At the tail of a crash-prone quadcopter, something has to hold the video antenna's socket and two receiver aerial tubes. Measure from the underside of the top plate, on the centre line, in mm.

Two metal posts meet that plate 10.8 to each side. Each has a spigot 5 across and 0.8 long at the top, then a knurled band 6 across down to 5.5. The piece must hold on these posts alone, trapped by the plate, without keeping the plate off the spigots.

The SMA socket points backward and 30° up. It has a 6.35 barrel, a flange of 15.9 × 5.7 and two M2 screws 12.2 apart with nuts, and accepts a panel of 2 at most. The tubes are 3 across and stand upright. They pass beside the plate, which lies within 9.3 of the centre line from 4.7 behind the posts and ends 10.1 behind them.

Propeller tips sweep a 64.75 radius about points 7.4 ahead of the posts and 82.35 to each side.

The antenna gets knocked in most crashes. We make 2,000 a year, and our printers take no soft filament.

Knocks on the antenna call for a material that bends and returns, so this is TPU. Soft filament is ruled out, so it is moulded, with 1° of draft. The mould parts along the top and down the back of the tongue.

Two sleeves with 5.6 mm bores stretch over the 6 mm knurls. Each ends in a lip 0.9 mm thick on the 0.8 mm spigot. The plate squeezes the lip by 0.1 mm and still bears on metal. The sleeves' 4.5 mm outer radius keeps them 2.7 mm from the propeller tips.

The tongue leans 30° and is 19 mm wide. It is 3.2 mm thick at the root for strength and 2 mm at the socket, the most that it accepts. The flange lies on its back face, with the nuts in front. These slanted holes run across the mould's opening, so they are drilled afterwards in a jig. Two upright 2.8 mm holes grip the 3 mm tubes.

CAD program (build123d, mm):

```python
"""Antenna mount. Hangs from z = 0, the underside of the top plate; its slanted tongue takes the video antenna's socket.
x points to the nose, from an origin on the centre line 76.5 ahead of the posts, and y to the left."""

import math
from build123d import *

TAIL_POST = (-76.5, 10.8)
M2_HOLE = 2.2
DRAFT = 1  # of the moulded walls
KNURL_D = 6  # over the diamond knurl of the posts
KNURL_L = 5.5
SPIGOT_D = 5
SPIGOT_L = 0.8
OVER = (180, 0, 0)


def pair(x, y):
    return [(x, y), (x, -y)]


def both_sides(half):
    """The whole outline from its left half, nose to tail."""
    return half + [(x, -y, r) for x, y, r in reversed(half) if y]


MOUNT_H = KNURL_L
SLEEVE_R = 4.5
SLEEVE_GRIP = 0.4  # on the diameter of the knurl
SLEEVE_LEAD = 0.4
LIP_T = SPIGOT_L + 0.1  # pinched between the standoff's shoulder and the top plate
MOUNT_BACK = -90
MOUNT_GAP = 2 * (TAIL_POST[1] - SLEEVE_R)
MOUNT_FILLET = 2
MOUNT_LAND = 0.5  # blunts the edge over the tongue
TONGUE_TILT = 30
TONGUE_T = 3.2
TONGUE_W = 19
TONGUE_L = 11.5
TONGUE_R = 7
TONGUE_FRONT = MOUNT_BACK + TONGUE_T / math.cos(math.radians(TONGUE_TILT))
MOUNT_OUTLINE = both_sides([(TONGUE_FRONT - MOUNT_LAND + MOUNT_FILLET, MOUNT_GAP / 2 - MOUNT_FILLET, -MOUNT_FILLET),
                            (*TAIL_POST, SLEEVE_R), (-80, TAIL_POST[1] + SLEEVE_R - 10, 10), (MOUNT_BACK + MOUNT_FILLET, 10, MOUNT_FILLET)])
TONGUE_BACK = Plane((MOUNT_BACK, 0, 0), x_dir=Vector(0, 0, -1).rotate(Axis.Y, TONGUE_TILT), z_dir=Vector(1, 0, 0).rotate(Axis.Y, TONGUE_TILT))
AERIAL = (-83.8, 11.6)
AERIAL_D = 2.8  # grips a receiver aerial tube of 3
SMA_DOWN = 6.8
SMA_D = 6.5  # SMA socket, 1/4-36
SMA_SCREWS = 12.2  # SMA two-hole flange 15.9 x 5.7, M2; it lies on the back of the tongue, its nuts in front
SMA_PANEL = 2  # the tongue's thickness at the socket
SMA_ROOM = 3.3  # clear above the screws, for the flange or a nut driver of 6


def outline(circles, grow=0):
    """The face inside the circles and their tangents, grown all round."""
    ring = [(Vector(x, y), r + grow) for x, y, r in circles]
    runs = []
    for (a, ra), (b, rb) in zip(ring, ring[1:] + ring[:1]):
        heading = (b - a).normalized().rotate(Axis.Z, -math.degrees(math.asin((rb - ra) / (b - a).length)))
        left = heading.rotate(Axis.Z, 90)
        runs.append((a - left * ra, b - left * rb, heading))
    with BuildSketch() as face:
        with BuildLine():
            for (start, end, heading), (onward, _, _) in zip(runs, runs[1:] + runs[:1]):
                Line(start, end)
                if (onward - end).length > 1e-6:
                    TangentArc(end, onward, tangent=heading)
        make_face()
    return face.sketch


def socket_holes():
    """For a flanged SMA socket in the tongue of the antenna mount."""
    with BuildSketch() as holes:
        with Locations((SMA_DOWN, 0)):
            Circle(SMA_D / 2)
            with GridLocations(0, SMA_SCREWS, 1, 2):
                Circle(M2_HOLE / 2)
    return holes.sketch


def underneath(spots, height=0):
    return [Location((*spot, height), OVER) for spot in spots]


bore_r = (KNURL_D - SLEEVE_GRIP) / 2
lean = Vector(0, -TONGUE_BACK.x_dir.Z * math.tan(math.radians(DRAFT)), 0)
with BuildPart() as mount:
    with BuildSketch(Plane.XY.reverse()):
        add(outline(MOUNT_OUTLINE))
    extrude(amount=MOUNT_H, taper=DRAFT)
    for side in (-1, 1):
        with BuildSketch():
            with Locations((TONGUE_FRONT, side * MOUNT_FILLET / 2)):
                RectangleRounded(4 * MOUNT_FILLET, MOUNT_GAP - MOUNT_FILLET, MOUNT_FILLET, align=(Align.MIN, Align.CENTER))
        extrude(amount=TONGUE_L, dir=TONGUE_BACK.x_dir + lean * side, mode=Mode.SUBTRACT)
    with BuildSketch(TONGUE_BACK) as tongue:
        Rectangle(TONGUE_L, TONGUE_W, align=(Align.MIN, Align.CENTER))
        fillet(tongue.vertices().group_by(Axis.X)[-1], TONGUE_R)
    extrude(amount=TONGUE_T, taper=2 * DRAFT)
    with BuildSketch(TONGUE_BACK.offset(SMA_PANEL)):
        with Locations((SMA_DOWN - SMA_ROOM, 0)):
            Rectangle(TONGUE_L, 2 * TONGUE_W, align=(Align.MIN, Align.CENTER))
    extrude(amount=TONGUE_L, mode=Mode.SUBTRACT)
    with BuildSketch(TONGUE_BACK):
        add(socket_holes())
    extrude(amount=SMA_PANEL, mode=Mode.SUBTRACT)
    with Locations(underneath(pair(*TAIL_POST), -MOUNT_H)):
        CounterSinkHole(bore_r, bore_r + SLEEVE_LEAD, depth=MOUNT_H - LIP_T, counter_sink_angle=90)
        Hole((SPIGOT_D - SLEEVE_GRIP) / 2, depth=MOUNT_H)
    with Locations(pair(*AERIAL)):
        Hole(AERIAL_D / 2, depth=MOUNT_H)

result = mount.part
```
